One side plate of a robot's turret carries the shoulder servo and two fixed pins. Positions are from the shoulder axis: x to the rear, y up.

- Deck edge, 12 mm high, against the inner face from y -44 to -56: two M4 screws at (0, -50) and (30, -50), and two 3 mm dowels standing out 1.8 mm at (6, -50) and (24, -50).
- Servo outside, shaft on the axis, sloping 20.5 degrees down to the rear: case 40.7 x 19.7 mm, centred 10 mm behind the shaft. Its tabs lie on the outer face, with M3 screws on 49 x 10. A rib under each tab is 2 wide, 50 over both.
- M3 pin for a levelling rod at (34.1, 17.8), pulled with 4 N.
- M3 stop screw at (-6.4, -33.8), pushed with 38 N.
- The servo's plug, 7.7 x 2.6 mm, must pass inward near (29.5, -31).
- Servo torque: 1.27 N m at stall.
- 1,000 a year.

Everything here lies in one plane, so a flat plate does the job: 3 mm PVC sheet, routed with its inner face up.

The servo window is 0.4 mm over the case each way and takes the servo's position. Notches 51 mm over both ends let the tabs lie flat. Round the shaft the plate is a disc of 21 mm radius, which leaves 5.5 mm ahead of the front notch. From there it runs down to a foot 42.5 mm long on the deck, and an ear of 8 mm radius carries the rod's pin.

The dowels fix the shoulder axis, so their holes are close, 3.02 mm, and the M4 holes are free at 4.5. If the dowels took all the stall torque, each would carry 1.27 / 0.018 = 71 N, or 13 MPa on 1.8 mm of depth. The holes are 2 mm deep and stay blind, so the outer face is whole there.

The lead slot is 9 x 3.6 mm, enough for the plug.

CAD program (build123d, mm):

```python
"""Left cheek of the turret, about the shoulder axis. Its inner face lies at z = 0, so it is turned over for routing."""

from functools import cache
from math import cos, radians, sin
from build123d import *

SHOULDER = (-7, 105)  # x from the waist axis, height
REAR_ARM, REAR_ANGLE = 38.5, 27.5  # the ear's pin: distance and direction from the shoulder axis
THIN = 3
THICK = 12
INSIDE_R = 1.6  # inside corners, for a 3 mm cutter
M3_PIVOT = 3.1
M3_CLEAR = 3.4
M4_CLEAR = 4.5
DOWEL_FIT = 3.02
SERVO_L, SERVO_W, SERVO_OFFSET = 40.7, 19.7, 10
SERVO_RIB_SPAN = 50
SERVO_PITCH = (49, 10)
SERVO_WINDOW = (SERVO_L + 0.4, SERVO_W + 0.4)  # locates the case
SERVO_NOTCHES = (SERVO_RIB_SPAN + 1, 2 * INSIDE_R)  # in both ends of the window: they clear the ribs, so that the tabs lie flat
SERVO_TILT = -20.5
DECK_TOP = 61
DECK_Z = DECK_TOP - THICK
CHEEK_R, CHEEK_EAR_R, CHEEK_FRONT, CHEEK_REAR = 21, 8, -7, 35.5
CHEEK_FOOT = DECK_Z - SHOULDER[1]
CHEEK_SCREWS = [(x, CHEEK_FOOT + THICK / 2) for x in (0, 30)]
CHEEK_DOWELS = [(x, CHEEK_FOOT + THICK / 2) for x in (6, 24)]
CHEEK_SOCKET = 2
LEAD_SLOT, LEAD_SLOT_SIZE = (29.5, -31), (9, 3.6)
STOP_SCREW = (-6.4, -33.8)


def polar(radius, angle, centre=(0, 0)):
    return (centre[0] + radius * cos(radians(angle)), centre[1] + radius * sin(radians(angle)))


def local(centre, angle, point):
    """A point of a link that stands at centre and is turned by angle."""
    return polar(point[1], angle + 90, polar(point[0], angle, centre))


REAR_PIVOT = polar(REAR_ARM, REAR_ANGLE)
SERVO_HOLES = [(SERVO_OFFSET + i * SERVO_PITCH[0] / 2, j * SERVO_PITCH[1] / 2) for i in (-1, 1) for j in (-1, 1)]
CHEEK_SERVO_HOLES = [local((0, 0), SERVO_TILT, p) for p in SERVO_HOLES]
UP = (Align.CENTER, Align.CENTER, Align.MIN)


def area(*corners, mode=Mode.ADD):
    """Adds to the open sketch a polygon of (x, y) or (x, y, corner radius)."""
    with BuildSketch() as polygon:
        with BuildLine():
            FilletPolyline(*[c[:2] for c in corners], radius=[c[2] if len(c) > 2 else 0 for c in corners], close=True)
        make_face()
    add(polygon.sketch, mode=mode)


def discs(radius, *centres, mode=Mode.ADD):
    with Locations(*centres):
        Circle(radius, mode=mode)


def inside_corners(plan):
    """The sharp corners of an open sketch that a round cutter can't reach."""
    face, found = plan.face(), []
    for vertex in face.vertices():
        at = Vector(vertex)
        ways = [e.tangent_at(0) if (e @ 0 - at).length < 1e-5 else -e.tangent_at(1) for e in face.edges() if not e.is_closed and min((e @ 0 - at).length, (e @ 1 - at).length) < 1e-5]
        if len(ways) == 2 and (ways[0] + ways[1]).length > 0.1 and not face.is_inside(at + (ways[0] + ways[1]).normalized() * 0.05):
            found.append(vertex)
    return found


def drill(diameter, *centres):
    """Through holes along z in the open part."""
    with Locations(*centres):
        Hole(diameter / 2)


def servo_window(angle):
    with Locations(Location(polar(SERVO_OFFSET, angle), angle)):
        RectangleRounded(*SERVO_WINDOW, INSIDE_R, mode=Mode.SUBTRACT)
        SlotOverall(*SERVO_NOTCHES, mode=Mode.SUBTRACT)


def cheek_plan(top, ear):
    """A cheek about the shoulder axis; top: its corners from the rear edge forward."""
    with BuildSketch() as plan:
        Circle(CHEEK_R)
        area((-18.8, -8), (-17.6, -17, 20), (CHEEK_FRONT, -45, 12), (CHEEK_FRONT, CHEEK_FOOT, 3), (CHEEK_REAR, CHEEK_FOOT, 2), (CHEEK_REAR, -42, 60), *top)
        if ear:
            discs(CHEEK_EAR_R, REAR_PIVOT)
        fillet(inside_corners(plan), 3)
        servo_window(SERVO_TILT)
        with Locations(LEAD_SLOT):
            RectangleRounded(*LEAD_SLOT_SIZE, INSIDE_R, mode=Mode.SUBTRACT)
    return plan.sketch


@cache
def make_left_cheek():
    with BuildPart() as part:
        extrude(cheek_plan([(40, 16), (34, 25), (0, 19.5)], ear=True), THIN)
        drill(M3_CLEAR, *CHEEK_SERVO_HOLES, STOP_SCREW)
        drill(M4_CLEAR, *CHEEK_SCREWS)
        drill(M3_PIVOT, REAR_PIVOT)
        with Locations(*CHEEK_DOWELS):
            Cylinder(DOWEL_FIT / 2, CHEEK_SOCKET, align=UP, mode=Mode.SUBTRACT)
    return part.part


result = make_left_cheek()
```
